- Carries a 250 g safety laser scanner at the height of a viewing slot.
- Datum: deck's top face, under the scanner's axis.
- The slot's middle is 96 mm above the deck. The scanner looks out 66 mm above its own base.
- Scanner: base 60 × 60 mm, with two M3 threads from below at (±20, 0).
- Deck: M4 threads at (±50, ±15). Their screws must be reachable from straight above with the scanner fitted.
- The robot moves at walking pace or less, so loads are small, but the scanner must stay level.
- No bright surface may lie near the beam. The air is damp.
- One is needed a year.

The two heights leave 96 − 66 = 30 mm to fill. A strip bent to a hat does that in one piece, and leaves room beneath for the scanner's screws, which go in on the bench. A solid block would need deep holes for them.

I laser-cut 2 mm aluminium, 60 mm wide like the scanner, and bend it with an inside radius of 2 mm. The legs stand 70 mm apart inside, a broad base for so light a load. The feet reach out to 58 mm either side, so their screws at ±50 mm lie well outside the scanner's 30 mm half width and a key reaches them from above.

The feet have 4.5 mm holes and the top 3.4 mm holes, for M4 and M3. Matt black anodising keeps the metal from throwing light back into the scanner.

CAD program (build123d, mm):

```python
"""Scanner riser."""

import math
from build123d import *

CLEAR = {3: 3.4, 4: 4.5, 5: 5.5, 6: 6.6, 8: 9, 10: 11}  # clearance holes by thread
THIN = 2
SCANNER_Y = -170
RISER_H = 30
RISER_W = 70
SCANNER_W = 60
SCANNER_PITCH = 40
RISER_X = RISER_W / 2 + 15
CUT = Mode.SUBTRACT


def pair(x, y=0):
    return [(x, y), (-x, y)]


def rod(d, z0, z1, places=((0, 0),), mode=Mode.ADD, on=Location()):
    with Locations(*(on * Pos(x, y, (z0 + z1) / 2) for x, y in places)):
        Cylinder(d / 2, abs(z1 - z0), mode=mode)


def bore(d, z0, z1, places=((0, 0),), on=Location()):
    rod(d, z0, z1, places, CUT, on)


def hat(inside, height, foot, t=THIN):
    """The section of a strip bent to a hat, its feet on z = 0; the inside radius is one thickness."""
    x = inside / 2
    half = [(x + t + foot, 0), (x, 0), (x, height - t), (x + t, height), (x + t, t), (x + t + foot, t)]
    with BuildSketch(Plane.XZ) as sketch:
        with BuildLine():
            Polyline(*half[:3], *((-u, v) for u, v in half[2::-1] + half[:2:-1]), *half[3:], close=True)
        make_face()
        for corners, radius in (((half[1], half[3]), 2 * t), ((half[2], half[4]), t)):
            fillet([v for v in sketch.vertices() if any(math.dist((abs(v.X), v.Y), c) < 1e-6 for c in corners)], radius)
    return sketch.sketch


RISER_HOLES = [(x, SCANNER_Y + y) for x in (RISER_X, -RISER_X) for y in (15, -15)]
SCANNER_HOLES = pair(SCANNER_PITCH / 2)

with BuildPart() as part:
    extrude(hat(RISER_W, RISER_H, 21), SCANNER_W / 2, both=True)
    bore(CLEAR[4], 0, THIN, [(x, y - SCANNER_Y) for x, y in RISER_HOLES])
    bore(CLEAR[3], RISER_H - THIN, RISER_H, SCANNER_HOLES)

result = part.part
```
